Supply wires leave a robot joint through the end of a hollow axle. The part wanted here closes that end: it holds a sensor ring in place and protects the wires.

Heights are from the sensor ring's top face.

- The axle has a 14 mm bore and an M17 × 0.5 outside thread, and ends at 3.2 mm.
- The sensor ring, 17 mm bore and 42.8 mm outside, slides on the axle over a ball bearing. Both must be clamped along the axle. The ring is magnetised, and its field must not be disturbed.
- A rubber grommet sits at 7 mm; the part must stay below it.
- The wires twist by up to a full turn each way and rub on the outlet.
- It must come off with a common spanner, because the joint is opened this way.
- Yearly need: 3,000.

Clamping, wire protection and removal fit in one cap nut. Brass C360 is non-magnetic, so it can sit directly on the sensor ring, and it cuts to a smooth surface for the wires. Turning it from 22.225 mm hexagon bar gives the spanner flats without milling, and leaves 2.6 mm of wall outside the thread.

The nut must press on the ring and never on the axle's end. The thread is 3.5 mm long and a plain bore runs on to 4.4 mm, while the axle ends at 3.2 mm. That leaves 0.3 mm of thread before the two could jam.

The outlet keeps the axle's 14 mm bore, so the way out doesn't narrow, and its mouth is rounded to 1 mm. At 5.8 mm high the nut clears the grommet by 1.2 mm.

The outlet's lower edge, inside the nut at 4.4 mm, is rounded to 0.3 mm, because a sharp one can chafe the wires as they twist. This sets the end of the plain bore: the outlet is 1.4 mm high, which holds both roundings with 0.1 mm straight between them. A bore to 4.7 mm would leave only 0.1 mm below the mouth's rounding, too little for the lower one.

The model, in CadQuery:

```python
"""Large wire guide. A cap nut with a rounded mouth. It clamps the encoder ring and the axle's bearing; with it off, the joint opens."""

import math

import cadquery as cq

JOINT_SIZES = dict(
    axle_seat=(17, 15, 10),
    axle_bore=(14, 12, 8),
    guide_flats=(22.225, 19.05, 12.7),  # hexagon bar
)
GUIDE_HIGH, GUIDE_ROOM, GUIDE_GRIP, GUIDE_PITCH = 5.8, 4.4, 3.5, 0.5


class Size:
    """One column of JOINT_SIZES."""

    def __init__(self, column):
        for key, values in JOINT_SIZES.items():
            setattr(self, key, values[column])


LARGE = Size(0)

s = LARGE

guide = (
    cq.Workplane("XY")
    .polygon(6, s.guide_flats / math.cos(math.pi / 6))
    .extrude(GUIDE_HIGH)
    .faces(">Z").workplane().hole(s.axle_bore)
    .faces("<Z").workplane().hole(s.axle_seat, GUIDE_GRIP)
    .faces("<Z").workplane().hole(s.axle_seat - GUIDE_PITCH, GUIDE_ROOM)
)
guide = guide.faces(">Z").edges("%CIRCLE").fillet(1)
inside = guide.edges("%CIRCLE").filter(lambda e: abs(e.Center().z - GUIDE_ROOM) < 0.01)
guide = inside.sort(lambda e: e.radius())[0].fillet(0.3)  # the outlet's lower edge, which the wires rub on too

result = guide
```
